- The body of a trolley that runs inside an enclosed track and carries a hanging load of 4.1 kN.
- Datum: midway between the two axles, at axle height.
- Axles: 12 mm in diameter, pressed in, 35 mm to each side. They carry 48 mm wheels.
- Track: ceiling 26 mm above the datum; running lips from 24 to 29 mm below it, with a 22 mm slot between them.
- Guide bearings, 19 mm in diameter, turn in the slot 58 mm to each side, on upright M6 screws with 2 mm spacers.
- Shackle bolt: 22 mm in diameter, 109.5 mm below the datum; the jaw is 31 mm wide.
- End stops meet the trolley 70 mm to each side: one at axle height, the other 13 mm above.
- 200 a year, for a dusty workshop.

One flat plate can hold the axles inside the track and reach through the slot to the shackle, without a weld in the load path. I laser-cut it from 15 mm S355. In the 22 mm slot that leaves 3.5 mm each side, while the guide bearings have 1.5 mm, so they touch first.

The upper part is 140 mm long, to meet both stops, and rises 17 mm above the axles, clear of the ceiling. Its lower edge lies 2.5 mm above the lips. An 88 mm wide neck goes down between the guide bearings, 4.5 mm clear of each.

Round the 22.4 mm bolt hole the lug has a 28 mm radius. It is 16 mm thinner than the shackle's jaw is wide, so a 7 mm spacer goes on the bolt on each side of it; that leaves 2 mm of play and keeps the load under the middle of the track. The steel beside the hole is 2 x 16.8 x 15 = 504 mm², so 4.1 kN gives 8 MPa. The axle holes are reamed for the press fit and chamfered on one face; the guide screws' M6 threads are tapped into the lower edge.

The model, in CadQuery:

```python
"""Trolley plate. Round the middle between its axles; y is up."""

import cadquery as cq

LEAD_IN = 0.5
TROLLEY_L, TROLLEY_T, TROLLEY_TOP, TROLLEY_NOSE, LUG_HALF, LUG_R, LUG_DROP = 140, 15, 17, 21.5, 44, 28, 109.5
WHEEL_X = 35
WHEEL_BEARING = (12, 28, 8)  # bearing 6001
GUIDE_X = 58
GUIDE_TAP = 12
SHACKLE_PIN = 22
LUG_HOLE = SHACKLE_PIN + 0.4

half = TROLLEY_L / 2
part = (
    cq.Workplane("XY")
    .polyline([(LUG_R, -LUG_DROP), (LUG_HALF, -LUG_DROP / 2), (LUG_HALF, -TROLLEY_NOSE), (half, -TROLLEY_NOSE), (half, TROLLEY_TOP),
               (-half, TROLLEY_TOP), (-half, -TROLLEY_NOSE), (-LUG_HALF, -TROLLEY_NOSE), (-LUG_HALF, -LUG_DROP / 2), (-LUG_R, -LUG_DROP)])
    .threePointArc((0, -LUG_DROP - LUG_R), (LUG_R, -LUG_DROP))
    .close()
    .moveTo(0, -LUG_DROP)
    .circle(LUG_HOLE / 2)
    .extrude(TROLLEY_T)
)
part = (
    part.faces("<Z").workplane(origin=(0, 0, 0))
    .pushPoints([(s * WHEEL_X, 0) for s in (-1, 1)])
    .cskHole(WHEEL_BEARING[0], WHEEL_BEARING[0] + 2 * LEAD_IN, 90)
)
guides = [(s * GUIDE_X, 0) for s in (-1, 1)]
part = (
    part.copyWorkplane(cq.Workplane("XZ", origin=(0, -TROLLEY_NOSE, TROLLEY_T / 2)))
    .pushPoints(guides)
    .hole(6, GUIDE_TAP)
    .pushPoints(guides)
    .hole(5, GUIDE_TAP + 4)
)

result = part
```
